Design the black, vented middle of a 2U server bezel. Dimensions are in mm: x from the centre, y from mid-height, z forward from the chassis face.

- **End caps**, set in from behind: seams at x ±170.5 for |y| under 23, running out to x ±189.5 at |y| 25.4, then straight to the top and bottom edges. That is at z 25; from there the caps' sides flare 2° toward the back. Their middle faces lie at z 25, and ours should run into them.
- **Cap lugs:** front faces at z 8.5, with 2.9 mm thread-forming screws at (±167, ±19) and (±186, ±33), reaching z 16.
- **Cap ribs:** leave a gap from x 167.9 to 169.8 for our end wall, |y| under 16, z 8.5 to 12.
- **Badge:** 60 x 16 frame glued at the centre, back at z 22, pegs 2 diameter x 3 at x ±28, opening 50 x 7.

Height is under 88.1. It passes 44 l/s at 20 Pa at most, and takes a 150 N forward pull at the middle. V-0; 100,000 a year; two-part mould preferred.

The part is a beam some 380 mm long that must also be nearly half open. PC-ABS V-0, injection moulded in two halves, gives the vents, ribs and screw bosses in one shot.

The cavity sinks 17 windows above and 17 below, and eight slots in each of two wedges that rise to meet the caps at z 25. The core hollows the 5 mm bars to 1.5 mm walls behind a 2 mm face.

Bending depth comes from 1.5 mm ribs that reach back to z 2: two behind each band beside the wedges, and one from the badge opening into each side of a wedge. The long ones rise toward the ends to clear the lugs.

The end wall is about 1.7 mm thick at z 8.5, which leaves 0.1 mm each side in the caps' gap. Eight 5.8 mm bosses have 2.35 mm pilots that end at least 1.5 mm beyond the screws. A flat pad at z 22 with two 2.4 mm holes takes the badge.

CAD program (FreeCAD, mm):

```python
"""Grille."""

import FreeCAD as App
import Part
from FreeCAD import Vector
from math import degrees, hypot, radians, tan

WIDTH, HEIGHT = 440, 87  # 2U, between the ears of a 19 inch server
DEPTH = 25
WALL = 2
SKIRT = 1.5
DRAFT = 2
VENT_DRAFT = 1.5
RIB_DRAFT = 0.5
PLAY = 0.25
CROWN_Z, SHOULDER_Z, EDGE_R = 21.5, 17.5, 2.5  # depths, here and below
WEDGE_TIP_X, WEDGE_ROOT_Y, WEDGE_ANGLE = 31, 3.1, 6.7
FIELD_ROOT_Y, FIELD_ANGLE = 5.6, 7.4
SLIT_END_X, GROOVE_W, GROOVE_Z = 118.5, 1.4, 18
FLANK_LEDGE, FLANK_Z, FLANK_ANGLE = 0.7, 24, 40
RUN_OUT = 3  # how far a feature runs on into the opening that ends it
BAR, BAND, VENT_R = 5, 5.5, 0.8
BAR_X = (7, 22.5, 39, 56.5, 76, 97.5, 121, 147, 178.5)
WINDOW_FOOT_Y = 14.8
SLOT_START_X, SLOT_WIDTHS = 36, (25, 5.5, 20.5, 5.5, 15.5, 5.5, 10.5, 5.5)
SLOT_BAR, SLOT_ROOT_Y, SLOT_ANGLE = 4.9, -0.9, 6.3
LATTICE_Z = 14  # back of the bars, front of the rails
SPAR, SPAR_Z, SPAR_RISE_X = 1.5, 2, 150  # two ribs behind each band beside the wedges carry a pull to the ends
SPAR_DROPS = (0.8, 4.9)  # from the windows' feet
KEEL_X, TIP_FILLET = 50, 1  # a third rib runs from the badge's opening into each side of a wedge, and rises from here
END_RIB = 2.4  # the wall along the seam, at its root
BADGE = (60, 16)
BADGE_OPENING = (50, 7)
PAD_Z = 22  # the flat that it is glued to
PEG_L = 3
BADGE_PEG_X = 28
BADGE_HOLE_D = 2.4
BRIDGE_X = 170.5
SEAM_X = 189.5
PORT_X = 197
WEB_Z = 8.5  # back of the end wall and the bosses
LUG_REACH = 3.5
LUG_W = 6.4
SCREWS = [(x - LUG_REACH, side * y) for side in (1, -1) for x, y in ((BRIDGE_X, 19), (SEAM_X, 33))]
PILOT_D = 2.35
PILOT_LEAD = 0.4
BOSS_D = 5.8
PILOT_DEPTHS = (14.5, 9) * 2  # each boss is cored up to the face


def wedge_y(x):
    return WEDGE_ROOT_Y + x * tan(radians(WEDGE_ANGLE))


def field_y(x):
    return FIELD_ROOT_Y + x * tan(radians(FIELD_ANGLE))


def foot_y(x):
    """Where the windows end toward the middle."""
    return max(field_y(x) + BAND, WINDOW_FOOT_Y)


def lean(height, angle=DRAFT):
    return height * tan(radians(angle))


def rectangle(x0, x1, y0, y1):
    return [(x0, y0), (x1, y0), (x1, y1), (x0, y1)]


def flipped(corners):
    return [(x, -y) for x, y in reversed(corners)]


def mirrored(corners):
    """A whole outline, counterclockwise, from its upper half."""
    return [(x, -y) for x, y in corners] + corners[::-1]


def trapezium(x0, x1, margin=0):
    """The wedge's outline from x0 to x1, widened by margin."""
    return mirrored([(x, wedge_y(x) + margin) for x in (x0, x1)])


def seam(far_x):
    """All that lies between the seam of cap and grille and far_x."""
    return mirrored([(BRIDGE_X, wedge_y(BRIDGE_X)), (SEAM_X, wedge_y(SEAM_X)), (SEAM_X, HEIGHT), (far_x, HEIGHT)])


def side_normals(corners):
    """The outward normals of a counterclockwise outline's sides."""
    normals = []
    for (x0, y0), (x1, y1) in zip(corners, corners[1:] + corners[:1]):
        length = hypot(x1 - x0, y1 - y0)
        normals.append(((y1 - y0) / length, (x0 - x1) / length))
    return normals


def grown(corners, amount):
    """A counterclockwise outline with its sides moved outward by amount, its corners kept sharp."""
    normals = side_normals(corners)
    moved = []
    for i, (x, y) in enumerate(corners):
        (ax, ay), (bx, by) = normals[i - 1], normals[i]
        reach = amount / (1 + ax * bx + ay * by)
        moved.append((x + reach * (ax + bx), y + reach * (ay + by)))
    return moved


def polygon(points):
    return Part.Face(Part.makePolygon([*points, points[0]]))


def prism(corners, back, front, angle, at=DEPTH, radius=0, grow=0):
    """A drafted extrusion that has its outline at height `at`; a positive angle narrows it toward the front."""
    ends = [(z, grow + lean(at - z, angle)) for z in (back, front)]
    if radius:
        # each corner is a piece of a cone around an upright axis
        centres = [Vector(x, y, 0) for x, y in grown(corners, -radius)]
        normals = [Vector(x, y, 0) for x, y in side_normals(corners)]

        def rim_points(centre, direction):
            return [centre + direction * (radius + margin) + Vector(0, 0, z) for z, margin in ends]

        faces, rims = [], ([], [])
        for i, centre in enumerate(centres):
            before, after = normals[i - 1], normals[i]
            previous = rim_points(centres[i - 1], before)
            first = rim_points(centre, before)
            middle = rim_points(centre, (before + after).normalize())
            last = rim_points(centre, after)
            for rim, p, a, m, b in zip(rims, previous, first, middle, last):
                rim += [Part.LineSegment(p, a).toShape(), Part.Arc(a, m, b).toShape()]
            faces.append(polygon([previous[0], first[0], first[1], previous[1]]))
            slope = Part.LineSegment(first[0], first[1]).toShape()
            faces.append(slope.revolve(centre, Vector(0, 0, 1), degrees(before.getAngle(after))))
        faces += [Part.Face(Part.Wire(rim)) for rim in rims]
    else:
        low, high = ([Vector(x, y, z) for x, y in grown(corners, margin)] for z, margin in ends)
        sides = [[low[i - 1], low[i], high[i], high[i - 1]] for i in range(len(low))]
        faces = [polygon(points) for points in (low[::-1], high, *sides)]
    return Part.Solid(Part.Shell(faces))


def profile(corners):
    """An outline in X and Z, drawn through the whole height."""
    return polygon([Vector(x, -HEIGHT, z) for x, z in corners]).extrude(Vector(0, 2 * HEIGHT, 0))


def face_form(inside):
    """The right half of the face as a solid block; inside: the room that the walls leave in it."""
    wall, skirt = inside * WALL, inside * SKIRT
    rail, shoulder = HEIGHT / 2 - wall, (HEIGHT / 2 - wall - lean(SHOULDER_Z - wall), SHOULDER_Z - wall)
    start, end = SLIT_END_X - RUN_OUT, PORT_X + RUN_OUT  # flanks and grooves run from the slits on past the seam
    wedge, flanks = trapezium(WEDGE_TIP_X + wall - skirt, WIDTH / 2 - RUN_OUT), trapezium(start, end, FLANK_LEDGE)
    groove = [(start, field_y(start) - GROOVE_W), (end, field_y(end) - GROOVE_W), (end, field_y(end)), (start, field_y(start))]
    points = [
        Vector(0, -shoulder[0], shoulder[1]),
        Vector(0, -rail, 0),
        Vector(0, rail, 0),
        Vector(0, shoulder[0], shoulder[1]),
    ]
    crown = Part.Arc(points[-1], Vector(0, 0, CROWN_Z - wall), points[0]).toShape()
    outline = Part.Wire([*Part.makePolygon(points).Edges, crown])
    form = Part.Face(outline).extrude(Vector(WIDTH / 2, 0, 0))
    shoulders = [e for e in form.Edges if e.BoundBox.XLength > 1 and e.BoundBox.ZMin > 1]
    form = form.makeFillet(EDGE_R - wall, shoulders)
    form = form.fuse(prism(wedge, WEB_Z, DEPTH - wall, DRAFT, grow=-skirt))
    form = form.fuse(prism(flanks, GROOVE_Z - wall, FLANK_Z - wall, FLANK_ANGLE, FLANK_Z - wall, grow=-skirt))
    for corners in (groove, flipped(groove)):
        form = form.cut(prism(corners, GROOVE_Z - wall, DEPTH, -DRAFT, grow=skirt))
    return form


def vents(grow):
    """The windows, wedge slots and badge opening of the right half, as they are sunk from the front."""
    outlines = [rectangle(-BADGE_OPENING[0] / 2, BADGE_OPENING[0] / 2, -BADGE_OPENING[1] / 2, BADGE_OPENING[1] / 2)]
    for left, right in zip((-BAR_X[0], *BAR_X), BAR_X):
        x0, x1 = left + BAR / 2, right - BAR / 2
        window = [*((x, foot_y(x)) for x in (x0, x1)), (x1, HEIGHT), (x0, HEIGHT)]
        outlines += [window, flipped(window)]
    for i, width in enumerate(SLOT_WIDTHS):
        x0 = SLOT_START_X + sum(SLOT_WIDTHS[:i]) + i * SLOT_BAR
        outlines.append(mirrored([(x, SLOT_ROOT_Y + x * tan(radians(SLOT_ANGLE))) for x in (x0, x0 + width)]))
    return Part.makeCompound(
        [prism(corners, LATTICE_Z, DEPTH, -VENT_DRAFT, CROWN_Z, VENT_R, grow) for corners in outlines]
    )


def grille_form(inside):
    """The right half of the grille as a block with its openings sunk in; inside: the room behind."""
    skirt = inside * SKIRT
    slit = [(WEDGE_TIP_X, wedge_y(WEDGE_TIP_X)), (SLIT_END_X, wedge_y(SLIT_END_X)), (SLIT_END_X, field_y(SLIT_END_X)), (WEDGE_TIP_X, field_y(WEDGE_TIP_X))]
    form = face_form(inside)
    if not inside:
        form = form.fuse(prism(rectangle(0, BADGE[0] / 2 - PLAY, PLAY - BADGE[1] / 2, BADGE[1] / 2 - PLAY), LATTICE_Z, PAD_Z, 0))  # badge pad
        form = form.fuse(prism(trapezium(WEDGE_TIP_X, SLOT_START_X), CROWN_Z - TIP_FILLET / 2, CROWN_Z + TIP_FILLET, 45, CROWN_Z + TIP_FILLET, VENT_R))  # root of the wedge's tip
    for corners in (slit, flipped(slit)):
        form = form.cut(prism(corners, LATTICE_Z, DEPTH, -DRAFT, radius=VENT_R, grow=skirt))
    return form.cut(vents(skirt))


def rib(line):
    """A spar along a line of points, and its twin below the middle."""
    corners = [(x, y + side * SPAR / 2) for side in (-1, 1) for x, y in line[::-side]]
    return Part.makeCompound(
        [prism(c, SPAR_Z, CROWN_Z, -RIB_DRAFT, LATTICE_Z) for c in (corners, flipped(corners))]
    )


def spars():
    """The ribs behind the right half; the long ones rise toward the end to clear the cap's lugs."""
    xs = (-RUN_OUT, BAR_X[1] + BAR / 2, BAR_X[2] - BAR / 2, SEAM_X)
    lug_x = SEAM_X - LUG_REACH - LUG_W
    keel = [(x, (BADGE_OPENING[1] + SPAR) / 2) for x in (-RUN_OUT, BADGE_OPENING[0] / 2 - VENT_R)] + [(x, wedge_y(x) - SPAR / 2) for x in (WEDGE_TIP_X, SLIT_END_X)]
    ribs = rib(keel).cut(profile([(KEEL_X, SPAR_Z), (SLIT_END_X, LATTICE_Z), (SLIT_END_X, SPAR_Z)]))
    for drop in SPAR_DROPS:
        ribs = ribs.fuse(rib([(x, foot_y(x) - drop) for x in xs]))
    return ribs.cut(profile([(SPAR_RISE_X, SPAR_Z), (lug_x, WEB_Z), (WIDTH, WEB_Z), (WIDTH, SPAR_Z)]))


boss_l = DEPTH - WEB_Z
bosses = Part.makeCompound(  # screw bosses
    [
        Part.makeCone(BOSS_D / 2, BOSS_D / 2 + lean(boss_l, RIB_DRAFT), boss_l, Vector(x, y, WEB_Z))
        for x, y in SCREWS
    ]
)
room = (
    grille_form(True)
    .cut(spars())
    .cut(prism(seam(WIDTH), WEB_Z, DEPTH, -RIB_DRAFT, grow=PLAY + END_RIB))  # end wall
    .cut(bosses)
)

grille = (
    grille_form(False)
    .cut(room)
    .cut(prism(seam(WIDTH), 0, DEPTH, DRAFT, grow=PLAY))  # the cap goes in from behind
)
for (x, y), depth in zip(SCREWS, PILOT_DEPTHS):
    foot = Vector(x, y, WEB_Z)
    pilot = Part.makeCone(PILOT_D / 2, PILOT_D / 2 - lean(depth, RIB_DRAFT), depth, foot)
    lead = Part.makeCone(PILOT_D / 2 + PILOT_LEAD, 0, PILOT_D / 2 + PILOT_LEAD, foot)
    grille = grille.cut(pilot).cut(lead)
peg_hole = Part.makeCylinder(BADGE_HOLE_D / 2, PEG_L, Vector(BADGE_PEG_X, 0, PAD_Z - PEG_L))
grille = grille.cut(peg_hole)
grille = grille.fuse(grille.mirror(Vector(0, 0, 0), Vector(1, 0, 0))).removeSplitter()

result = grille
Part.show(result)
```
